Four of these catch the carriage of a linear axis when it overruns, two at each end, so 4,000 a year. Work from the fixing hole's axis on the end plate's inner face. The hole is 3.5 mm for 4 mm, then opens to 4.5 for 11 mm more.

A 5 mm steel pin stands 16 mm from the hole, toward the axis's middle, and projects 9 mm. The bumper must let the carriage come 6 mm further after first touch before it meets that pin. In those 6 mm each bumper should take at least 18 J: half of the 28 J in 900 kg at 250 mm/s and of about 8 J in the ball screw, coupling and motor that spin with it.

The carriage's flat pad covers 29 mm inward and 10.6 outward of the hole, 5 up and 5.5 down. A wall stands 11.5 outward. Fitting is by hand, from inside, with no tools. Expect grease, and -10 to +60 °C.

A 6 mm crush ahead of a 9 mm pin makes the bumper 15 long. I fill most of the pad's face with a block of 30 x 10, set 6 mm inward of the hole.

Moulded TPU of 98 Shore A is not stiff enough on that area. I estimate 17 J in 6 mm at room temperature, a mean force of about 2,800 N: 1 J short. At +60 °C it keeps some two thirds of its stiffness and takes about 11 J, 7 short, so the carriage would strike the steel pins. I therefore mould the bumper in a copolyester elastomer (TPC) of 63 Shore D, which stands grease too. For that I estimate a mean of 20 MPa on the block's net 250 mm², or 5,000 N, which over 6 mm makes 30 J at room temperature. Two thirds of it is left at +60 °C: 20 J, 2 more than the need. This needs a test, at -10 and +60 °C, and so does pushing the harder arrowhead in by hand. Three holes through the block keep the moulding from being one thick lump. The innermost is 5.2 wide and slips over the steel pin, which also stops the block from turning.

The stem is moulded on, so there is no screw to lose. It is 3.2 thick and ends in a flat arrowhead, 4.2 wide and 2 thick, which squeezes through the 3.5 neck and springs out behind it. The first 0.6 of the stem is 3.5 thick: it centres the bumper and shuts the hole.

The part in CadQuery (millimetres):

```python
"""Bumper. A cored buffer of TPC, 63 Shore D, on z = 0, the end plate's inner face, with z toward the carriage and x outward from the fixing hole's axis; the barb on its stem snaps behind the step in the end plate, and the stop pin keeps it level."""

import math
import cadquery as cq

LEAD_IN = 0.5  # the arrowhead's tip is this much less in radius than the neck, and the stem widens to its root over this length
SIDES = (1, -1)
BUMPER_X = 52
BUMPER_NECK, BUMPER_NECK_L = 3.5, 4  # the step that a bumper's barb catches behind
STEM_D, STEM_L = BUMPER_NECK - 0.3, BUMPER_NECK_L + 0.3  # room for the stem to swell as it is pushed, and for the barb to spring out
STEM_ROOT = 0.6  # this much of the stem fills the neck, centres the bumper and shuts the hole
BARB_D, BARB_T, BARB_L, BARB_LAND = 4.2, 2, 2.5, 0.5  # an arrowhead, which spreads beside its flats on its way through the neck
BUMPER_W, BUMPER_H, BUMPER_L, BUMPER_R = 30, 10, 15, 3
BUMPER_MID_X, BUMPER_PITCH, BUMPER_CORE = 46, 10, 3  # three holes along it; the innermost takes the stop pin
STOP_D = 5
DRAFT = 1

flare, middle = BUMPER_L * math.tan(math.radians(DRAFT)), BUMPER_MID_X - BUMPER_X
neck, stem, barb, tip = BUMPER_NECK / 2, STEM_D / 2, BARB_D / 2, -STEM_L - BARB_L

part = (
    cq.Workplane("XY")
    .center(middle, 0)
    .box(BUMPER_W, BUMPER_H, BUMPER_L, centered=(True, True, False))
    .edges("|Z")
    .fillet(BUMPER_R)
)
for k, d in ((-1, STOP_D + 0.2), (0, BUMPER_CORE), (1, BUMPER_CORE)):
    part = part.cut(
        cq.Workplane(obj=cq.Solid.makeCone(d / 2, d / 2 + flare, BUMPER_L, pnt=cq.Vector(middle + k * BUMPER_PITCH, 0, 0)))
    )

fixing = (
    cq.Workplane("XZ")
    .polyline([
        (0, tip), (neck - LEAD_IN, tip), (barb, -STEM_L - BARB_LAND), (barb, -STEM_L),
        (stem, -STEM_L), (stem, -STEM_ROOT - LEAD_IN), (neck, -STEM_ROOT), (neck, 0), (0, 0),
    ])
    .close()
    .revolve(360, (0, 0, 0), (0, 1, 0))
)
flats = (
    cq.Workplane("XY", origin=(0, 0, tip))
    .pushPoints([(0, s * (BARB_T + BARB_D) / 2) for s in SIDES])
    .box(BARB_D, BARB_D, BARB_L, centered=(True, True, False))
)

result = part.union(fixing.cut(flats))
```
